A router's bed has two long side tubes. One cross piece at each end ties them together and keeps them from rolling outward under the gantry.

Requirements, with heights from the floor:

- It is welded between the side tubes' inner faces, 1710 mm apart. These tubes stand from 400 to 600 and have 12 mm corner radii.
- The table's underlay rests on its top at 580.
- It lies against the inside of the bed's 8 mm end plate and is welded to it. The next cross tube begins at least 140 mm further in.
- Each side tube can pass on a rolling moment of 0.3 kN m. The table adds about 0.2 kN.
- The finished bed is stress relieved in a furnace.
- 200 a year.

The moment bends this piece in the vertical plane, so height counts. From the underlay at 580 I go down to 420, which gives 160 mm. Both edges then meet the flat of the side tubes, which runs from 412 to 588, and the fillet welds stay off the rounded corners.

An 80 x 160 x 8 tube in S235 is a stock section that only needs sawing to 1710 mm. At 0.3 kN m its stress is 300,000 / 134,000 = 2 MPa, and its ends turn by about 0.0001 rad. It is chosen for stiffness and has strength to spare.

The 80 mm width leaves at least 60 mm to the next cross tube for the welding torch.

Both ends are welded shut, so air would be trapped during stress relief. A 6.5 mm vent in the underside, a quarter of the length from the middle, lets it out.

The model, in CadQuery:

```python
"""End beam. The origin is the tube's middle, 500 above the floor; z points up."""

import cadquery as cq

BED_W = 2110
SIDE_TUBE, SIDE_WALL = 200, 8
INNER_W = BED_W - 2 * SIDE_TUBE
CROSS_W = 80
END_H = 160
VENT_D = 6.5  # every closed tube of the bed is vented for welding and stress relief


def tube_radius(wall):
    return 1.5 * wall


def tube(w, h, wall, length):
    """EN 10210 hollow section."""
    outer = cq.Workplane("XY").box(length, w, h).edges("|X").fillet(tube_radius(wall))
    bore = (
        cq.Workplane("XY")
        .box(length, w - 2 * wall, h - 2 * wall)
        .edges("|X")
        .fillet(tube_radius(wall) - wall)
    )
    return outer.cut(bore)


def vented_tube(w, h, wall, length):
    """A tube along x, with a vent in its underside for the welding gas."""
    vent = (
        cq.Workplane("XY", origin=(length / 4, 0, -h / 2))
        .circle(VENT_D / 2)
        .extrude(wall)
    )
    return tube(w, h, wall, length).cut(vent)


beam = vented_tube(CROSS_W, END_H, SIDE_WALL, INNER_W)

result = beam
```
